On each bogie of a yard crane a wheel post is turned by a rod and held by a bolt; one plate on the post does both jobs. Take the post's axis as datum, with angles anticlockwise and the wheels straight. The post has a 220 mm seat above a 230 mm shoulder. The rod's 50 mm pin is pressed in at radius 420, at 112°, and pulls up to 70 kN. The lock bolt, 36 mm high, points at the axis from −90°. Its tip is 30 mm wide at radius 305 and widens to 40 at radius 335; it draws back 40 mm and can take 160 kN across. It must hold the post at 0, 25 and 90° of anticlockwise turn. Bogies come in both hands, and 400 plates are needed a year, for outdoor use.

Turning the post anticlockwise brings other parts of the plate to the bolt, so the notches lie at −90, −115 and −180°. They sit in a sector of 340 mm radius, which the drawn bolt clears by 5 mm. Each notch has the bolt's taper and is 5 mm deeper than its tip, so the flanks seat before the bottom does and take up the play.

I cut the plate from 40 mm S355, a little thicker than the bolt. At 160 kN the flank sees 160,000/(35 × 36) = 127 MPa.

The crank narrows from the hub to a 55 mm radius round the pin. Beside the hub, 250 mm from the pin, it is about 187 mm wide: 17.5 kN m / 233,000 mm³ = 75 MPa. The pin's hole is reamed for the press fit. The 220.4 mm bore slips over the seat for welding. Both faces are alike, so the plate is turned over for the other hand.

CAD program (CadQuery, mm):

```python
"""Idle steering plate. Crank and lock sector of the idle post."""

import math
import cadquery as cq


def polar_point(r, angle):
    return r * math.cos(math.radians(angle)), r * math.sin(math.radians(angle))


SIDES = (-1, 1)
SPAN = 23470
WHEELBASE = 8800
WELD_GAP = 0.4
POST_Y = 1075
POST_Z = 1200
POST_BEARING = (190, 260, 45)
POST_BEARING_Z = (1720, 2141)
POST_SEAL = (220, 260, 18)
POST_NUT = (180, 230, 27)
LINK_Z, LINK_T, PRESS_SEAT_L = 1630, 40, 50
SPINDLE_SHOULDER = LINK_Z - LINK_T / 2
SPINDLE = [(230, SPINDLE_SHOULDER - POST_Z), (POST_SEAL[0], POST_BEARING_Z[0] - SPINDLE_SHOULDER), (POST_BEARING[0] + 0.05, PRESS_SEAT_L),
           (POST_BEARING[0] - 0.05, POST_BEARING_Z[1] - POST_BEARING_Z[0] - PRESS_SEAT_L - 9), (POST_NUT[0], 40)]
STEER_SETTINGS = {s: (0, round(math.degrees(math.atan((WHEELBASE + 2 * s * POST_Y) / SPAN)), 1), 90) for s in SIDES}
STEER_R = 420
STEER_SPLAY = 23
CRANK_ANGLE = {s: 135 - s * STEER_SPLAY for s in SIDES}
ROD_PIN_D = 50
STEER_DISC_R, NOTCH_R, NOTCH_W, NOTCH_ROOT, NOTCH_TAPER, HORN_R = 340, 305, 40, 30, 30, 400


def outline(*corners):
    """A polygon, as thick as the plate."""
    return cq.Workplane("XY").polyline(corners).close().extrude(LINK_T / 2, both=True)


def lug(r, height, left, right):
    """A lug round the origin, whose flanks run tangent from its nose to a foot that lies height below."""
    tangent = lambda x, way: polar_point(r, math.degrees(math.atan2(-height, x) + way * math.acos(r / math.hypot(x, height))))
    a, b = tangent(right, 1), tangent(left, -1)
    return (
        cq.Workplane("XY")
        .moveTo(*b)
        .lineTo(left, -height)
        .lineTo(right, -height)
        .lineTo(*a)
        .threePointArc((0, r), b)
        .close()
        .extrude(LINK_T / 2, both=True)
    )


def lock_wedge(end, play=0, relief=0):
    """The corners of the lock bolt, or of its deeper notch: a taper that finds the notch from 5 off either way."""
    half = [(x, NOTCH_ROOT / 2 + (NOTCH_W - NOTCH_ROOT) / 2 * min(1, (x - NOTCH_R) / NOTCH_TAPER) - play) for x in (NOTCH_R - relief, NOTCH_R + NOTCH_TAPER, end)]
    return [*half, *[(x, -y) for x, y in half[::-1]]]


def steering_plate(s):
    """A hub with a crank, and a sector with a notch for each wheel setting."""
    notches = [-90 * s - a for a in STEER_SETTINGS[s]]
    sector = outline((0, 0), *[polar_point(2 * STEER_DISC_R, a) for a in (notches[0] + 14, notches[0] - 45, notches[-1] - 14)])
    hub = cq.Workplane("XY").circle(170).extrude(LINK_T / 2, both=True)
    crank = lug(55, STEER_R, -120, 120).translate((0, STEER_R, 0)).rotate((0, 0, 0), (0, 0, 1), CRANK_ANGLE[s] - 90)
    plate = (
        cq.Workplane("XY")
        .circle(STEER_DISC_R)
        .extrude(LINK_T / 2, both=True)
        .intersect(sector)
        .union(hub)
        .union(crank)
    )
    notch = outline(*lock_wedge(HORN_R, relief=5))
    for angle in notches:
        plate = plate.cut(notch.rotate((0, 0, 0), (0, 0, 1), angle))
    return (
        plate.faces(">Z")
        .workplane(origin=(0, 0, 0))
        .hole(SPINDLE[1][0] + WELD_GAP)
        .faces(">Z")
        .workplane(origin=(0, 0, 0))
        .pushPoints([polar_point(STEER_R, CRANK_ANGLE[s])])
        .hole(ROD_PIN_D)
    )


result = steering_plate(1)
```
